The right elevator of a camera drone swings ±25° on a 2 mm rod along x at y -939, z 288.5 (mm from the nose at ground level; x right, y forward, z up). It completes the tailplane's section, which is about 10 thick at the hinge and ends at y -980, symmetrical about z 287.

The fixed tail ends at y -936.2, and its side faces at the hinge are at x 39.3 and 248.7. A carbon spar holds those faces, so they barely move while the elevator warms by up to 50 K in the sun. A horn plate 1.5 thick comes up from below at x 154 to 155.5, y -944 to -966, and brings up to 0.45 N m from the servo. Build 60 a year.

Heat sets the length. In PA12, at 100 ppm/K, a 208 mm surface grows 1.0 mm over 50 K. Running it from x 40 to 248 leaves 0.7 mm at each end, 1.4 mm in all.

I sinter it hollow with a 0.9 mm skin, which keeps weight behind the hinge low. The nose is bevelled 28° above and below, so it clears the fixed tail at 25° of travel.

The hinge bore has 5 mm of solid round it at each end, reamed to 2.1 mm. Between them the rod crosses the hollow, and the solid at the horn is relieved to 2.3 mm, so the rod slides in without binding. The horn's slot is 1.8 mm wide for a glue line each side, with solid walls beside it to take the servo's torque. An opening in each end lets the powder out.

The model, in CadQuery:

```python
"""Right elevator."""

import math
import cadquery as cq

BOND = 0.15  # glue line
SKIN = 0.9
TRAILING_EDGE = 1.0  # blunt
TAIL_Z = 287
TAIL_END = -980
STAB_X = 248  # the fins' joint
STAB_ROWS = [  # x, leading edge y, thickness
    (0, -815, 16), (58, -817, 16), (110, -823, 16), (162, -832, 16), (215, -843, 16), (STAB_X, -849, 16)]
HINGE_HOLE = 2.3
HINGE_BEVEL = 28
HINGE_BEARING = 2.1
TAIL_BEARING = 6
ELEVATOR_HINGE = (-939, 288.5)
ELEVATOR_X = (40, STAB_X)
PLATE = 1.5
ARM_RISE = 2.5
ELEVATOR_HORN_Y = (-944, -966)
ELEVATOR_SERVO = ((158, -862, 284.5), -1, 24, 9, 18)
FAR = 1100
ALL = (-FAR, FAR)


def block(xs, ys, zs):
    """A box between two values on each axis."""
    size = [abs(b - a) for a, b in (xs, ys, zs)]
    return cq.Workplane(origin=(min(xs), min(ys), min(zs))).box(*size, centered=False)


def about(middle, size):
    return middle - size / 2, middle + size / 2


def stab_section(x, nose, thick, wall=0):
    """A NACA four-digit section from nose to tail. With wall: the room inside it."""
    chord = nose - TAIL_END

    def half(s):
        return 5 * thick * (0.2969 * s ** 0.5 - 0.126 * s - 0.3516 * s ** 2 + 0.2843 * s ** 3 - 0.1036 * s ** 4) + s * TRAILING_EDGE / 2

    def skin(u):
        s = min(u * u, 1)
        return cq.Vector(nose - s * chord, TAIL_Z + math.copysign(half(s), u))

    last = max(k / 1000 for k in range(300, 986) if half(k / 1000) > wall + 0.6) ** 0.5 if wall else 1
    points = []
    for k in range(-14, 15):
        u = last * k / 14
        way = (skin(u + 0.001) - skin(u - 0.001)).normalized()
        p = skin(u) + cq.Vector(-way.y, way.x) * wall
        points.append(cq.Vector(x, p.x, p.y))
    return cq.Wire.assembleEdges([
        cq.Edge.makeSpline(points, parameters=list(range(29))),
        cq.Edge.makeLine(points[-1], points[0]),
    ])


def stabiliser(wall=0):
    """The right half of the stabiliser."""
    return cq.Workplane(obj=cq.Solid.makeLoft([stab_section(*row, wall) for row in STAB_ROWS]))


def hinge_wedge(span, hinge, inset=0):
    """All that lies behind a control surface's bevelled nose."""
    y, across = hinge
    back = 20 * math.tan(math.radians(HINGE_BEVEL))
    nose = y + 2.1 - inset * 1.15
    corners = [(nose, across + 0.9), (nose - back, across + 20.9), (y - 90, across + 20.9), (y - 90, across - 20.9), (nose - back, across - 20.9), (nose, across - 0.9)]
    return cq.Workplane("YZ", origin=(span[0], 0, 0)).polyline(corners).close().extrude(span[1] - span[0])


def arm_span(servo):
    """Where a lying servo's arm and its horn lie along x."""
    return servo[0][0] - ARM_RISE - PLATE, servo[0][0] - ARM_RISE


def make_right_elevator():
    (y, z), (x0, x1), (h0, h1) = ELEVATOR_HINGE, ELEVATOR_X, arm_span(ELEVATOR_SERVO)

    room = (
        stabiliser(SKIN)
        .intersect(hinge_wedge((x0 + 1, x1 - 1), ELEVATOR_HINGE, SKIN), clean=False)
        .cut(block((h0 - 1.2, h1 + 1.2), ALL, ALL), clean=False)
    )
    for x in ELEVATOR_X:
        room = room.cut(block(about(x, 10), (y - 2.5, FAR), ALL), clean=False)

    # Close at both ends, and relieved between them.
    bearing = cq.Workplane("YZ", origin=(x0 - 1, y, z)).circle(HINGE_BEARING / 2).extrude(x1 - x0 + 2)
    relief = cq.Workplane("YZ", origin=(x0 + TAIL_BEARING, y, z)).circle(HINGE_HOLE / 2).extrude(x1 - x0 - 2 * TAIL_BEARING)
    horn_slot = block((h0 - BOND, h1 + BOND), (ELEVATOR_HORN_Y[0] + BOND, ELEVATOR_HORN_Y[1] - BOND), ALL)

    part = (
        stabiliser()
        .intersect(hinge_wedge((x0, FAR), ELEVATOR_HINGE), clean=False)
        .cut(room, clean=False)
        .cut(bearing, clean=False)
        .cut(relief, clean=False)
        .cut(horn_slot, clean=False)
    )
    for x in ELEVATOR_X:  # powder escapes
        escape = block(about(x, 4), (y - 4, y - 12), about(TAIL_Z, 4.2)).edges("|X").fillet(2)
        part = part.cut(escape, clean=False)
    return part


result = make_right_elevator()
```
